A camera head stands on a steel tube of 84 bore, and we need what ties the tube's lower end to the robot. The origin is the tube's axis at the robot's top sheet.

A thick bridge under that sheet has four M6 threads on a 62 circle, at 45 degrees to the axes. Its two 4 mm pins stand 5.75 above the sheet, at y = -34 and y = +30. A cable bundle comes up the middle through a 30 hole. Screws go in from above, down the tube.

The head weighs about 16 kg. A person may press down with 150 N on a camera 131.5 off the axis. Once removed, the head must go back with the same aim. It stands outdoors under paint. Quantity: 60 a year.

The off-centre push gives 150 x 0.1315 = 20 N m. Two screws 44 mm from the other pair share 450 N, a light load for M6, so the plate can be plain.

I put a disc inside the tube, where it needs no flange on the robot's top. It is 83.6 across, 0.4 under the bore, so it drops in and is welded. The middle opens to 30 for the cables. At 6.35 thick it takes the full 5.75 of the pins.

Screw holes are 6.6 and pin holes 4.1, so the pins set the position and the screws only clamp. As the pins are 34 and 30 from the centre, the pedestal fits only one way round, which preserves the aim.

S235 welds readily to the tube. The disc is laser-cut and welded in, and its holes are drilled after that, as weld shrinkage can use up the pins' 0.1 of play. It is then powder-coated with the pin holes plugged: a coat of 0.07 a side would close them to 3.96. The seats under the screw heads are masked too, as the screws earth the head through bare steel.

CAD program (FreeCAD, mm):

```python
"""Pedestal foot."""

import FreeCAD as App
import Part
from FreeCAD import Vector
from math import cos, radians, sin

BAR = 6.35
CLEAR = {2.5: 2.9, 3: 3.4, 4: 4.5, 5: 5.5, 6: 6.6, 8: 9, 10: 11, 12: 13.5}
DOWEL_ROOM = 4.1
PEDESTAL_D = 92
PEDESTAL_WALL = 4
RISER_D = 30


def ring(d, count, first=0):
    """Points on a bolt circle."""
    return [(d / 2 * cos(a), d / 2 * sin(a)) for a in (radians(first + k * 360 / count) for k in range(count))]


PEDESTAL_SCREWS = ring(62, 4, 45)
PEDESTAL_DOWELS = [(0, -34), (0, 30)]
MIDDLE = ((0, 0),)


def disc(d, z0, z1, at=MIDDLE):
    return [Part.makeCylinder(d / 2, z1 - z0, Vector(x, y, z0)) for x, y in at]


def holes(shape, d, z0, z1, at=MIDDLE):
    return shape.cut(disc(d, z0, z1, at))


def sleeve(bore, outside, z0, z1):
    return holes(disc(outside, z0, z1)[0], bore, z0, z1)


foot = sleeve(RISER_D, PEDESTAL_D - 2 * PEDESTAL_WALL - 0.4, 0, BAR)
foot = holes(foot, CLEAR[6], 0, BAR, PEDESTAL_SCREWS)
foot = holes(foot, DOWEL_ROOM, 0, BAR, PEDESTAL_DOWELS)

result = foot
Part.show(result)
```
